Please design the second, inner barrier behind an inspection window in a switchgear cable cover. If an arc raises the pressure in the room behind, the window must not be the weak point. Crews look through both panes at an earthing flag.

Take the window's centre on the cover's rear face as datum. The outer window fills a hole 66 wide and 124 high. Its snap hooks reach 10 behind the datum face and 62.6 above and below the centre. Four M5 studs stand at ±48 across and ±68 up; each has a welded collar, 6.5 across and 1 high.

Load: 0.15 bar from the room side. Indoors, -25 to +40 °C. We build 1600 a year.

It must be clear and tough, and hollow enough to clear the hooks. Polycarbonate does the first two, and 1600 a year justifies a mould for the cup.

The cup is 70 × 130 inside and 11 deep, so it clears the hooks by 1 in depth and about 2 at their ends. Its flange, 116 × 160, lies on the cover on the room side. Pressure therefore presses it on to its seat instead of pulling at the studs.

Walls, floor and flange are all 3 thick. At 0.15 bar the floor sees about 0.5 × 0.015 × (70/3)² = 4 MPa, which is little for this plastic. The stud holes are 7, which clears the weld collars and leaves 0.25 a side; between 20 and -25 °C the pane shrinks 0.2 more than the steel there. One degree of draft and rounded edges let it leave the mould, which parts on the flange's face.

The model, in build123d:

```python
"""Inner pane. Bolted behind a window: pressure in the cable room presses its flange on to the cover."""

from build123d import *

def grid(us, vs):
    return [(u, v) for u in us for v in vs]


def either(middle, half):
    return middle - half, middle + half


ZERO = (0, 0)
CUT = Mode.SUBTRACT
DRAFT = 1
WINDOW_T = 3
PANE_SIZE, PANE_ROOM, PANE_DEPTH, PANE_STUDS = (116, 160), (70, 130), 11, grid(either(0, 48), either(0, 68))


def across(axis, start, end):
    """The plane from which a sketch is extruded over start to end: it shows (y, z), (x, z) or (x, y)."""
    return {"x": Plane.YZ.offset(start), "y": Plane.XZ.offset(-end), "z": Plane.XY.offset(start)}[axis]


def prism(sketch, axis, start, end, mode=Mode.ADD):
    plane = across(axis, start, end)
    extrude(plane * sketch, amount=end - start, dir=plane.z_dir, mode=mode)


def wedge(sketch, axis, root, tip, draft=DRAFT, blend=0, corner=0):
    """A prism that narrows from root to tip, with a radius on its corners and a blend round its tip."""
    face = sketch.face()
    solid = Solid.extrude_taper(face if face.normal_at().Z > 0 else -face, (0, 0, abs(tip - root)), draft)
    if corner:
        solid = solid.fillet(corner, solid.edges().group_by(Axis.Z, tol_digits=1)[1])
    if blend:
        solid = solid.fillet(blend, solid.edges().group_by(Axis.Z)[-1])
    return across(axis, root, root) * (solid if (tip > root) != (axis == "y") else solid.mirror(Plane.XY))


def drafted(sketch, axis, root, tip, mode=Mode.ADD, draft=DRAFT, blend=0, corner=0):
    add(wedge(sketch, axis, root, tip, draft, blend, corner), mode=mode)


def cove(piece, z, radius):
    """Blends the wall into the flange's face at this height."""
    fillet(piece.faces().filter_by(Plane.XY).filter_by_position(Axis.Z, z - 1, z + 1)[0].inner_wires()[0].edges(), radius)


def discs(d, places):
    with BuildSketch() as sketch:
        with Locations(*places):
            Circle(d / 2)
    return sketch.sketch


def panes(size, radius, places):
    with BuildSketch() as sketch:
        with Locations(*places):
            RectangleRounded(*size, radius)
    return sketch.sketch


def holes(axis, start, end, d, places):
    prism(discs(d, places), axis, start, end, CUT)


with BuildPart() as cup:
    prism(panes(PANE_SIZE, 6, [ZERO]), "z", 0, WINDOW_T)
    drafted(panes([s + 2 * WINDOW_T for s in PANE_ROOM], 3 + WINDOW_T, [ZERO]), "z", WINDOW_T, PANE_DEPTH + WINDOW_T, blend=1 + WINDOW_T)
    cove(cup, WINDOW_T, 1)
    drafted(panes(PANE_ROOM, 3, [ZERO]), "z", 0, PANE_DEPTH, CUT, blend=1)
    holes("z", 0, WINDOW_T, 7, PANE_STUDS)

result = cup.part
```
